Our underwater vehicle floats slightly stern-down until ballast goes into its flooded nose. Design the main ballast piece: between 0.3 and 0.45 kg, as low as possible, and removable with a spanner.

It lies against a flat, painted aluminium face at the bottom of a round recess of 95 mm radius. Positions are from the hull axis, in that face. Two M8 studs stand 35 mm each side of the centreline, 52 mm below the axis. They can clamp up to 40 mm, but thinner plates for fine trim share them, so keep this piece under 10 mm.

A pressure sensor stands 68 mm below the axis, on the centreline. It has a 19 mm hexagon and needs room for a socket wrench 28 mm across. Other fittings come down to 4 mm below the axis.

The piece lives in sea water, where a zinc anode on the same face protects the aluminium. Yearly need: 12.

Dense, rust-resistant and cheap to cut as a flat shape: that points to 316 stainless plate, laser-cut, with no further shaping. Stainless makes aluminium corrode wherever the paint is scratched, so the edges are deburred and the zinc anode must be renewed before it is used up.

To keep the mass low I use the lower part of a 92 mm radius disc, which leaves 3 mm to the recess wall. Its straight top edge is 36 mm below the axis, 32 mm clear of the fittings above. The two top corners are rounded by 5 mm.

Two 9 mm holes drop over the studs. A 32 mm wide slot runs from the sensor out through the bottom edge, so the socket wrench fits and the sensor can be changed with the ballast in place.

That leaves about 5,500 mm² of plate. At 8 mm thick it weighs 5,500 × 8 × 0.008 / 1,000 = 0.35 kg, within the range, and leaves most of the stud length for trim plates.

The thick plate is what brings the mass down: its centre is 56 mm below the axis. A 5 mm plate of 0.38 kg would reach up to 14 mm below the axis, and its centre would be only 43 mm below, 13 mm higher. Lowering the top edge by another 5 mm would gain just 3 mm and leave 0.30 kg, with nothing in hand for thin plate.

The model, in CadQuery:

```python
"""Trim weight."""

import cadquery as cq

CLEAR = {3: 3.4, 4: 4.5, 5: 5.5, 8: 9, 16: 16.5}
DEPTH_PORT = (0, -68)
DEPTH_SLOT = 32
TRIM_R = 92
TRIM_TOP = -36
TRIM_T = 8  # thick, so that the plate can lie low
TRIM_BOLTS = [(-35, -52), (35, -52)]
thickness = TRIM_T

below_top = (
    cq.Workplane("XY")
    .box(2 * TRIM_R, TRIM_R, thickness, centered=(True, False, False))
    .translate((0, TRIM_TOP - TRIM_R, 0))
)

weight = (
    cq.Workplane("XY")
    .circle(TRIM_R)
    .extrude(thickness)
    .intersect(below_top)
    .edges("|Z")
    .fillet(5)
)

slot_length = 2 * (DEPTH_PORT[1] + TRIM_R) + DEPTH_SLOT
slot = (
    cq.Workplane("XY")
    .center(0, -TRIM_R)
    .slot2D(slot_length, DEPTH_SLOT, 90)
    .extrude(thickness)
)
bolts = (
    cq.Workplane("XY")
    .pushPoints(TRIM_BOLTS)
    .circle(CLEAR[8] / 2)
    .extrude(thickness)
)

result = weight.cut(slot).cut(bolts)
```
